This part joins the boom of a worn hoist to the back frame. Its lower leg lies on an upright plate, and its upper leg leans 10° forward. Measure from the line where the two rear faces meet, in mm. Below it, M8 threads in the frame lie on the centreline at 52, 87 and 122. Above it, the boom's mount sits against the rear face with M6 threads 27 either side of centre, at 87 and 115 along the leg. The rope hangs 439 ahead of the line and pulls with up to 530 N when the winch stalls. The wearer's harness leaves an opening 132 wide that ends 142 below the line. From 65 below the line downward, a back pad lies 17 in front of the plate, and screw heads must stay behind it. Five are needed each year.

Thickness decides this part. The pad leaves 17 mm, and an M8 button head takes 4.4. A 10 mm plate brings the heads to 14.4 mm.

At the top M8 hole the moment is 530 N × 0.434 m = 230 N m. The plate is 99 mm wide there, or 90 less the hole, which gives about 153 MPa. The lower row of M6 holes sees more, as the two M5 threads lie only 4 mm below it: 222 N m on 101 mm less 23 mm of holes gives about 171 MPa. 6061-T6 yields at about 270 MPa. An 8 mm plate would see 267 MPa there, too close to that.

The blank is laser-cut and bent once on the brake, round an inside radius of 45 mm, about the least that handbooks give for this temper and thickness. Holes are drilled in a jig after bending, so that both rows keep their distance from the bend.

It is 110 mm wide across the bend. Both ends taper, since the moment falls away past the bolts. Two M5 threads are added beside the mount.

The model, in build123d:

```python
"""Post. Origin on its rear face at the bend; the upper leg leans forward."""

from collections import namedtuple
from math import asin, atan2, copysign, cos, hypot, pi, radians, sin, tan
from build123d import *

LEAD = 0.4  # lead-in of reamed holes
BOOM_LEAN, POST, POST_BEND, POST_RISE, POST_RADIUS = 10, 10, 467, 115, 45
POST_BOLTS = [(0, z) for z in (345, 380, 415)]
MOUNT_BOLTS = [(s * 27, z) for z in (-28, 0) for s in (-1, 1)]
POST_SCREWS = [(s * 45, -32) for s in (-1, 1)]
COARSE = {2.5: 0.45, 3: 0.5, 4: 0.7, 5: 0.8, 6: 1, 8: 1.25, 10: 1.5, 12: 1.75}
CLEAR = {3: 3.4, 4: 4.5, 5: 5.5, 6: 6.6, 8: 9}
X = Vector(1, 0, 0)
Eye = namedtuple("Eye", "x y r")


def polar(r, angle, about=(0, 0)):
    return (about[0] + r * cos(radians(angle)), about[1] + r * sin(radians(angle)))


def point(frame, at):
    return (frame * Pos(*at)).position


def heading(frame, way):
    return point(frame, way) - frame.position


def outline(*points):
    """A face drawn counter-clockwise through corners (x, y), rounded corners (x, y, r) and round Eyes, given by their centres."""

    def headings(discs):
        pairs = zip(discs, discs[1:] + discs[:1])
        return [atan2(b.y - a.y, b.x - a.x) - asin((b.r - a.r) / hypot(b.x - a.x, b.y - a.y)) for a, b in pairs]

    def rim(eye, way):
        return Vector(eye.x + eye.r * sin(way), eye.y - eye.r * cos(way))

    discs = [p if isinstance(p, Eye) else Eye(p[0], p[1], 0) for p in points]
    ways, edges = headings(discs), []
    for k, p in enumerate(points):
        if len(p) == 3 and not isinstance(p, Eye):
            way, turn = ways[k - 1], (ways[k] - ways[k - 1] + pi) % (2 * pi) - pi
            r, back = copysign(p[2], turn), p[2] * tan(abs(turn) / 2)
            discs[k] = Eye(p[0] - back * cos(way) - r * sin(way), p[1] - back * sin(way) + r * cos(way), r)
    for k, disc in enumerate(discs):
        if disc.r:
            turn = (ways[k] - ways[k - 1]) % copysign(2 * pi, disc.r)
            edges.append(Edge.make_three_point_arc(*(rim(disc, ways[k - 1] + turn * t) for t in (0, 0.5, 1))))
        edges.append(Edge.make_line(rim(disc, ways[k]), rim(discs[(k + 1) % len(discs)], ways[k])))
    return Face(Wire(edges))


def walk(start, course, moves, thickness):
    """Stations (x, y, heading) on a strip's middle line. A move is a length, or (angle to the left, inside radius)."""
    stations = [(*start, course)]
    for move in moves:
        x, y, way = stations[-1]
        if isinstance(move, tuple):
            r = copysign(move[1] + thickness / 2, move[0])
            centre = polar(r, way + 90, (x, y))
            stations += [(*polar(r, way - 90 + move[0] * t, centre), way + move[0] * t) for t in (0.5, 1)]
        else:
            stations += [(*polar(move * t, way, (x, y)), way) for t in (0.5, 1)]
    return stations


def band(start, course, moves, thickness):
    """The section of a bent strip."""
    stations = walk(start, course, moves, thickness)
    sides = [[polar(thickness / 2, way + side, (x, y)) for x, y, way in stations] for side in (-90, 90)]
    edges = [Edge.make_line(sides[0][k], sides[1][k]) for k in (0, -1)]
    for side in sides:
        for k, move in enumerate(moves):
            a, b, c = side[2 * k : 2 * k + 3]
            edges.append(Edge.make_three_point_arc(a, b, c) if isinstance(move, tuple) else Edge.make_line(a, c))
    return Face(Wire(edges))


def plate(sketch, thickness, mode=Mode.ADD, y=0):
    """Extrudes a side view (x, z) evenly about y."""
    extrude(Plane.XZ.offset(-y) * sketch, amount=thickness / 2, both=True, mode=mode)


def panel(sketch, x0, x1, mode=Mode.ADD):
    """Extrudes a front view (y, z) from x0 to x1."""
    extrude(Plane.YZ.offset(x0) * sketch, amount=x1 - x0, dir=X, mode=mode)


def stud(at, way, d, length, mode=Mode.ADD):
    add(Solid.make_cylinder(d / 2, length, Plane(origin=at, z_dir=way)), mode=mode)


def hole(at, way, d, depth, kind="drill", blind=False, pitch=None):
    """One hole from its mouth along way: drill, ream, seal (reamed, without a chamfer), tap, flat (a counterbore), sink (a countersink of 90 degrees), cone (of 60) or port (ISO 6149: 15 degrees a side, then 45)."""
    mouth = Plane(origin=at, z_dir=way)
    if kind in ("sink", "cone"):
        add(Solid.make_cone(d / 2, d / 2 - depth * tan(radians(45 if kind == "sink" else 30)), depth, mouth), mode=Mode.SUBTRACT)
        return
    if kind == "port":
        throat = d / 2 - depth * tan(radians(15))
        add([Solid.make_cone(d / 2, throat, depth, mouth), Solid.make_cone(throat, throat - 1, 1, mouth.offset(depth))], mode=Mode.SUBTRACT)
        return
    stud(at, way, d, depth, Mode.SUBTRACT)
    if kind in ("drill", "seal") and blind:
        add(Solid.make_cone(d / 2, 0, 0.3 * d, mouth.offset(depth)), mode=Mode.SUBTRACT)
    if kind == "tap" and blind:
        pitch = pitch or COARSE[d]
        stud(at, way, d - pitch, depth + 2 * pitch, Mode.SUBTRACT)
    if kind == "ream":
        add(Solid.make_cone(d / 2 + LEAD, d / 2, LEAD, mouth), mode=Mode.SUBTRACT)


def holes(spots, way, d, depth, kind="drill", blind=False, pitch=None):
    for at in spots:
        hole(Vector(at), Vector(way), d, depth, kind, blind, pitch)


tangent = (POST_RADIUS + POST) * tan(radians(BOOM_LEAN / 2))
low = POST_BOLTS[0][1] - POST_BEND - 15
upper = Rot(0, BOOM_LEAN, 0) * Pos(0, 0, POST_RISE)
with BuildPart() as post:
    plate(band((POST / 2, low), 90, [-low - tangent, (-BOOM_LEAN, POST_RADIUS), POST_RISE + 12 - tangent], POST), 110)
    for side in (-1, 1):
        panel(outline((side * 22, low), (side * 55, low), (side * 55, -35)), 0, POST, Mode.SUBTRACT)
        extrude(upper * Plane.YZ * outline((side * 38, 12), (side * 55, 12), (side * 55, -45)), amount=POST, dir=heading(upper, X), mode=Mode.SUBTRACT)
    holes([(0, y, z - POST_BEND) for y, z in POST_BOLTS], X, CLEAR[8], POST)
    holes([point(upper, (0, y, z)) for y, z in MOUNT_BOLTS], heading(upper, X), CLEAR[6], POST)
    holes([point(upper, (0, y, z)) for y, z in POST_SCREWS], heading(upper, X), 5, POST, "tap")

result = post.part
```
